Two uprights hold a ground penetrating radar below a survey aircraft. Design the upright; 4,000 are needed a year. Heights are from its lower end.
- It stands in a 17.1 mm socket 13 mm deep on the radar's boom, and ends in a 17.1 mm socket 24 mm deep under the aircraft. The sockets' floors are 327 mm apart.
- An M4 screw crosses it fore and aft at 313 mm and carries the radar.
- A 3 mm lead with an 8 mm round plug enters at 261 mm, on the side toward the aircraft's middle, and the wiring runs on down inside to the boom.
- Round that entry a laminate band, 17.1 mm in bore and 16 mm long, is bonded on the upright, with a hole to match. A rubber grommet for a 9 mm hole seals the lead there.
- It stands close to the antennas and must not disturb them.
- Loads: 50 N of pull in a hard landing; 7 N sideways at the boom's axis, 31 mm below the lower end.
- Rain and sun.

Metal so close to the antennas would reflect the radar's signal, so the strut is a tube of phenolic laminate, which lets it through and is stiff enough. It is sawn from stock and drilled.

The sockets set the outside at 17 mm. A 2 mm wall leaves a 13 mm bore, which passes the 8 mm plug with room to spare. Sideways, 7 N at 334 mm below the upper socket gives 2.3 N m; on 317 mm³ that is 7 MPa, low for this material.

The lead's hole is 9 mm, just enough for the plug, and goes through one wall only. Even there the nominal stress stays below 13 MPa, whichever way the boom is pushed. The hole's edge raises it up to threefold, to some 40 MPa without the band's help, about half of what such a tube bears in bending. The screw's hole is 4.1 mm through both walls, a close fit so that the radar does not rattle. It lies 14 mm below the top end, which leaves enough laminate above it that the screw does not tear out.

The tube is painted against rain, but not at its ends, where it is bonded or sits in a socket, nor under the band, from 253 to 269 mm.

CAD program (CadQuery, mm):

```python
"""Strut."""

import cadquery as cq

M4_SNUG = 4.1
BOOM_Z = 76
STRUT_D = 17
STRUT_WALL = 2
STRUT_TOP = 434
STRUT_LEAD_Z = 368
STRUT_LEAD_D = 9
STRUT_PIN_Z = 420
SADDLE_FLOOR = 31
STRUT_FOOT = BOOM_Z + SADDLE_FLOOR


def tube(d, wall, length):
    return cq.Workplane("XY").circle(d / 2).circle(d / 2 - wall).extrude(length)


pin_hole = (
    cq.Workplane("YZ", origin=(0, 0, STRUT_PIN_Z - STRUT_FOOT))
    .circle(M4_SNUG / 2)
    .extrude(STRUT_D, both=True)
)
# the red lead enters here
lead_hole = (
    cq.Workplane("YZ", origin=(0, 0, STRUT_LEAD_Z - STRUT_FOOT))
    .circle(STRUT_LEAD_D / 2)
    .extrude(-STRUT_D)
)

strut = tube(STRUT_D, STRUT_WALL, STRUT_TOP - STRUT_FOOT).cut(pin_hole).cut(lead_hole)

result = strut
```
